Food in a smooth turning drum slides along the bottom and burns. One blade on the drum's wall has to lift it and let it fall.

Datum is the outer face of the drum's base, z towards the mouth:
- drum of magnetic stainless steel, 340 mm inside, 2 mm wall
- wall straight from z 52 to z 309; below that it curves into the base
- up to 47 rpm with 3.5 kg of food
- if food or a tool jams, the drum can be forced with 13.5 N m
- wall heated to 250 °C by induction
- the finished drum gets a non-stick lining, blade included
- no loose joints or sharp corners; a cook wipes it by hand

400 a year are needed.

The blade must become part of the drum: same heat, same lining, no joint that works loose. I make it from the drum's own steel, 430, in 2 mm sheet, and weld it on. Equal steels expand alike.

It is a plain angle, cut by laser and folded once. The foot is 18 mm wide. Its free edge touches the curved wall, and its flat face stands off by 0.24 mm at most. The web stands 30 mm in from the wall. The blade runs from z 56 to z 296, so the foot stays on the straight wall, 4 mm clear of the base's curve.

Spot welds or a broken seam would leave places that a cook can't wipe. The fold is round outside, 4 mm in radius, so a groove 4 mm wide at its mouth runs along the wall there. Food would lodge in it and in the gap under the foot, where the lining doesn't reach either. So the blade is TIG-welded all round the foot without a break, with 430 filler. The weld fills that groove and covers the foot's two square corners. It is ground smooth before the drum is lined, with a hollow 3 mm in radius between web and wall. At the blade's ends it reaches 3 mm out, so it too stays clear of the base's curve.

A jam at the tip, 140 mm from the axis, presses with 13.5 / 0.14 = 96 N. Even if only 50 mm of the length takes a jammed tool, the fold sees 96 x 28 / 33 = 81 MPa, so 2 mm is ample. The web's free corners are rounded to 5 mm and the edges are tumbled.

The part in build123d (millimetres):

```python
"""Stirring blade."""

import math
from build123d import *

DRUM_D = 340
DRUM_T = 2
BLADE_H = 30
BLADE_FOOT = 18
BLADE_ZS = (56, 296)


def beside(points, gaps, closed=False):
    """The line that runs to the left of points, gaps[k] from the k-th stretch."""
    p = [Vector(q) for q in points]
    ways = [(b - a).normalized() for a, b in zip(p, p[1:] + p[:closed])]
    lefts = [Vector(-w.Y, w.X) * g for w, g in zip(ways, gaps)]
    line = []
    for k, q in enumerate(p):
        i, j = (k - 1, k) if closed or 0 < k < len(ways) else (min(k, len(ways) - 1),) * 2
        turn = ways[i].cross(ways[j]).Z
        line.append(q + lefts[i] + ways[i] * ((lefts[j] - lefts[i]).cross(ways[j]).Z / turn if abs(turn) > 1e-9 else 0))
    return [(q.X, q.Y) for q in line]


def folded(points, t, radii=None):
    """Section of a folded sheet: one face follows points and the metal lies to their left; inside radii are t unless given."""
    other = beside(points, [t] * len(points))
    with BuildSketch() as section:
        Polygon(*points, *other[::-1], align=None)
        for k, r in enumerate(radii or [t] * (len(points) - 2), 1):
            a, b, c = (Vector(q) for q in points[k - 1:k + 2])
            inner, outer = (other, points) if (b - a).cross(c - b).Z > 0 else (points, other)
            fillet(section.vertices().sort_by_distance((*inner[k], 0))[0], r)
            fillet(section.vertices().sort_by_distance((*outer[k], 0))[0], r + t)
    return section.sketch


wall = math.sqrt((DRUM_D / 2) ** 2 - (BLADE_FOOT / 2) ** 2)
# The weld runs all round the foot, fills the groove outside the fold and is ground smooth before lining.
with BuildPart() as blade:
    line = [(wall, -BLADE_FOOT / 2), (wall, BLADE_FOOT / 2), (DRUM_D / 2 - BLADE_H, BLADE_FOOT / 2)]
    extrude(Plane.XY.offset(BLADE_ZS[0]) * folded(line, DRUM_T), BLADE_ZS[1] - BLADE_ZS[0])
    fillet(blade.edges().filter_by(Axis.Y).group_by(Axis.X)[0], 5)

result = blade.part
```
